- Hangs a stepper motor beside a worm and sets the tension of the belt between them. Two per robot, 400 a year; enclosed and greasy.
- Datum: worm axis, on the outer face of the worm's carrier.
- Carrier: M3 threads at (±11.5, ±11). A ball bearing, 22 mm outside, lies flush in this face and must be kept in. The 8 mm worm shaft passes out through it.
- Motor: NEMA 23, 56.4 mm square, 38.1 pilot, four M4 on a 47.14 square. It stands on the carrier's side of the plate, 49.6 above the datum, and needs ±1.5 mm of travel.
- Belt: runs 15.5 mm outside the face and pulls with up to 172 N.
- Room: a mounting surface 18 below the axis. On one side a worm wheel, 12 mm thick and level with the axis, comes within 26 mm of it.

This is a flat bracket with holes, so it is laser-cut from 4 mm 6061-T6 and then countersunk.

The upper part is 58.4 mm wide, to back the whole motor. At that width the lower part would reach 29.2 mm from the axis and cut into the wheel at 26. So it narrows to 32 mm, just wider than the screw pattern, and ends 0.5 mm above the mounting surface.

The hole round the shaft is 19 mm. It laps the 22 mm bearing by 1.5 mm all round, so the plate is also the bearing's retainer.

Motor screws and pilot sit in upright slots, 7.5 × 4.5 and 41.5 × 38.5, which give the ±1.5 mm. The belt pulls 13.5 mm outside the plate's middle: 172 × 13.5 = 2,320 N mm. Across the upper countersinks about 59 mm³ of section is left, so that is 40 MPa, and the neck stays straight.

CAD program (OpenSCAD, mm):

```openscad
// Motor plate. Lies flat, its origin on the worm's axis.

$fn = 96;
eps = 0.01;

CLEAR = [[2.5, 2.9], [3, 3.4], [4, 4.5], [5, 5.5], [6, 6.6], [8, 9]];
WORM_BEARING = [8, 22, 7];
CHEEK_Y = 15;
CARRIER_FOOT = -18;
CHEEK_SCREWS = [for (y = [-11.5, 11.5], z = [-11, 11]) [y, z]];
MOTOR_PLATE_T = 4;
BELT_CENTRES = 49.6;
STEPPER_W = 56.4;
STEPPER_HOLES = 47.14;
STEPPER_PILOT = 38.1;

STEPPER_SCREWS = [for (u = [-1, 1], v = [-1, 1])
    [u * STEPPER_HOLES / 2, BELT_CENTRES + v * STEPPER_HOLES / 2]];

half = STEPPER_W / 2 + 1;
low = BELT_CENTRES - half - 2;

module oblong(u0, u1, v0, v1, corner) {
    hull()
        for (u = [u0 + corner, u1 - corner], v = [v0 + corner, v1 - corner])
            translate([u, v]) circle(corner);
}

module outline() {
    // rounds the inner corners where the foot meets the motor's square
    offset(r = -3) offset(delta = 3) union() {
        oblong(-CHEEK_Y - 1, CHEEK_Y + 1, CARRIER_FOOT + 0.5, low + 10, 1);
        oblong(-half, half, low, BELT_CENTRES + half + 2, 3);
    }
}

// For ISO 10642 heads, from the top face down.
module countersink(size, depth) {
    mouth = 1.12 * size;
    bore = lookup(size, CLEAR) / 2;
    translate([0, 0, -depth - eps]) cylinder(h = depth + eps, r = bore);
    translate([0, 0, bore - mouth])
        cylinder(h = mouth - bore + eps, r1 = bore, r2 = mouth + eps);
}

// A round-ended slot along y.
module slot(length, width) {
    hull()
        for (v = [-1, 1])
            translate([0, v * (length - width) / 2]) circle(d = width);
}

difference() {
    linear_extrude(MOTOR_PLATE_T) outline();

    translate([0, 0, -eps]) linear_extrude(MOTOR_PLATE_T + 2 * eps) {
        circle(d = WORM_BEARING[1] - 3);
        translate([0, BELT_CENTRES]) slot(STEPPER_PILOT + 3.4, STEPPER_PILOT + 0.4);
        for (spot = STEPPER_SCREWS)  // the belt's tension is set in these slots
            translate(spot) slot(lookup(4, CLEAR) + 3, lookup(4, CLEAR));
    }

    for (p = CHEEK_SCREWS)
        translate([p[0], p[1], MOTOR_PLATE_T]) countersink(3, MOTOR_PLATE_T);
}
```
